Along each deck of a small catamaran runs a raised ABS strip, and its open top needs covering. Two covers are needed a year.

- The strip is 710 long and 40 wide, with corners rounded to 16 at the front and 4 at the back. It has open slots 24 wide.
- Crossbar ends lie in notches in the strip, flush with its top, with their screws sunk.
- M6 eye bolts pass through on the centreline, 18 and 689 from the aft end. Each clamps down on a washer 18 across.
- Water must stay out of the slots.
- The cover must lie flat in hot sun and in cold.
- The crossbar screws must be reachable again, though rarely.

Lying flat in sun and cold decides the material. Over 710 mm, a metal cover would grow by a different amount from the plastic strip and buckle or pull at its bond. ABS on ABS moves together.

The cover is 2 mm sheet, routed to the strip's own outline and painted. A laser would melt the edge of ABS and give off poisonous fumes. It has two 6.6 holes for the eye bolts and no others, so the slots and crossbar screws are shut in.

It is bedded in sealant from end to end, which keeps water out and holds the thin sheet down along its whole length. The eye bolts' wide washers clamp it near both ends. To reach a crossbar, the eye bolts come out and a wire cuts the sealant.

The model, in build123d:

```python
"""Strip cap. Of the strip's own plastic and bonded to it from end to end, so that it lies flat in heat and cold.

y runs aft, and the strip's aft end is at y = 378; z = 0 is the strip's top."""

from build123d import *

CUT = Mode.SUBTRACT
CLEAR = {2.5: 2.9, 3: 3.4, 4: 4.5, 5: 5.5, 6: 6.6}  # clearance holes
STRIP_W = 40
STRIP_FROM = -332
STRIP_TO = 378
CAP_T = 2
EYE_YS = (-311, 360)
DECK_EYES = [(0, y) for y in EYE_YS]


def strip_plan():
    with BuildSketch() as plan:
        with Locations((0, STRIP_FROM)):
            Rectangle(STRIP_W, STRIP_TO - STRIP_FROM, align=(Align.CENTER, Align.MIN))
        fillet(plan.vertices().group_by(Axis.Y)[0], 0.4 * STRIP_W)
        fillet(plan.vertices().group_by(Axis.Y)[-1], 4)
        with Locations(*DECK_EYES):
            Circle(CLEAR[6] / 2, mode=CUT)
    return plan.sketch


with BuildPart() as cap:
    extrude(strip_plan(), CAP_T)

result = cap.part
```
